- Both front legs of a 6.5 kg drone that lands vertically on fields; 600 a year.
- Datum: ground level, on the aircraft's centre plane.
- The feet stand 175 mm to each side.
- Two upright plywood panels, 3 mm thick with inner faces 75 mm from the centre, rest on the legs at 191 mm height. Their inner faces are free for fixing up to 222 mm.
- The battery floor, 76 mm wide here, rests on the part at 199 mm.
- Between the panels there is room for 21 mm fore and aft of the legs' plane.
- Nothing may hang lower than 150 mm between the legs.
- A 3 g landing puts 100 N up and 50 N fore or aft on each foot.
- The part goes in from below, after the fuselage is closed.

One bow with both legs keeps the landing moment out of the foam: a beam joins them under the battery. I mould it in glass-filled nylon, parted on one face and lying flat, so that blade, ribs and soles come out together.

For the upward load the beam is the weakest section. Each foot's 100 N acts 98.5 mm outside the panel, which gives 9.85 N·m. A web 28 mm deep and 2.4 mm thick has 314 mm³, so it sees 31 MPa. Its underside is 171 mm above the ground. The gate is at the top of one cheek, so that no weld line crosses this beam.

A cross rib 2.6 mm thick takes the fore-and-aft load. It tapers from 34 mm deep at the root to 12 mm at the foot. It is worst about halfway: 50 N × 115 mm on some 200 mm³, or 29 MPa. It runs on upward as a cheek, 20 mm wide at its top, that is glued to the panel. Shoulders beside it carry the panels' edges. Soles of 38 x 28 mm spread the load on soft ground.

The part in CadQuery (millimetres):

```python
"""Main gear. Both front legs, lying flat: y is the height. The side panels stand on its shoulders and the battery floor on its beam."""

import math
import cadquery as cq

SIDES = (1, -1)
DRAFT = 1  # degrees, on moulded faces
PLAY = 0.1  # glue line and slip fit
PLY = 3
BOX_X = 78
FLOOR_Z = 191
BATTERY_FLOOR_Z = 199
GEAR_THICK = 2.4
GEAR_TRACK = 175
GEAR_BEAM_Z = 171
GEAR_KNEE_Z = 186
GEAR_CHEEK, LEG_WIDTH, LEG_RIB, RIB_THICK, FOOT = (20, 222), (40, 16), (34, 12), 2.6, (38, 28, 11)  # cheek: width at its top, top; blade and rib at root and foot; sole and its corners


def drafted(points, length, angle=DRAFT):
    """The counterclockwise polygon drawn up from the XY plane, or down if length is negative. It narrows by the angle."""
    inset = abs(length) * math.tan(math.radians(angle))
    near = [cq.Vector(x, y, 0) for x, y in points]
    inward = [cq.Vector(a.y - b.y, b.x - a.x, 0).normalized() for a, b in zip(near, near[1:] + near[:1])]
    far = [
        p + (m + n) * (inset / (1 + m.dot(n))) + cq.Vector(0, 0, length)
        for p, m, n in zip(near, inward[-1:] + inward[:-1], inward)
    ]
    walls = zip(near, near[1:] + near[:1], far[1:] + far[:1], far)
    faces = [cq.Face.makeFromWires(cq.Wire.makePolygon(list(ring), close=True)) for ring in (near, far, *walls)]
    return cq.Workplane(obj=cq.Solid.makeSolid(cq.Shell.makeShell(faces)))


def leg_rib(*stations):
    """A rib through both faces of a leg, drafted both ways from the parting face. Stations: x, height, depth."""
    band = [(x + k * RIB_THICK / 2, high) for k in SIDES for x, high, _ in stations[::k]]
    depths = [(high, (GEAR_THICK + k * depth) / 2) for k in SIDES for _, high, depth in stations[::k]]
    up, down = (drafted(band, way * LEG_RIB[0] * 0.6, 0.6) for way in SIDES)
    return up.union(down).intersect(cq.Workplane("YZ").polyline(depths).close().extrude(600, both=True))


def leg_flange(first, last, top, width, radius):
    """A foot's sole with round corners, drafted both ways from the parting face."""
    band = [(first, top - GEAR_THICK), (last, top - GEAR_THICK), (last, top), (first, top)]
    up, down = (drafted(band, (GEAR_THICK + way * width) / 2, 0.6) for way in SIDES)
    return up.union(down).edges("|Y and (<Z or >Z)").fillet(radius)


GEAR_CHEEK_X = BOX_X - PLY - PLAY - RIB_THICK / 2  # middle of each cheek

(root, tip), (cheek_width, top), sole = LEG_WIDTH, GEAR_CHEEK, GEAR_THICK / 2
cheek = GEAR_CHEEK_X
hip = cheek + (GEAR_TRACK - cheek) * (GEAR_KNEE_Z - GEAR_BEAM_Z) / GEAR_KNEE_Z  # the rib passes the beam's underside here
points = [(cheek - 20, BATTERY_FLOOR_Z), (cheek, top - 1), (cheek, FLOOR_Z), (BOX_X + 8, FLOOR_Z), (hip + root / 2, GEAR_BEAM_Z),
          (GEAR_TRACK + tip / 2, sole), (GEAR_TRACK - tip / 2, sole), (hip - root / 2 + 6, GEAR_BEAM_Z - 10), (hip - root / 2 - 12, GEAR_BEAM_Z)]
gear = drafted([*points[::-1], *((-x, y) for x, y in points)], GEAR_THICK)
for k in SIDES:
    gear = gear.union(leg_rib((k * GEAR_TRACK, sole, LEG_RIB[1]), (k * cheek, GEAR_KNEE_Z, LEG_RIB[0]), (k * cheek, top, cheek_width)))
    gear = gear.union(leg_flange(k * GEAR_TRACK - FOOT[1] / 2, k * GEAR_TRACK + FOOT[1] / 2, GEAR_THICK, FOOT[0], FOOT[2]))

result = gear
```
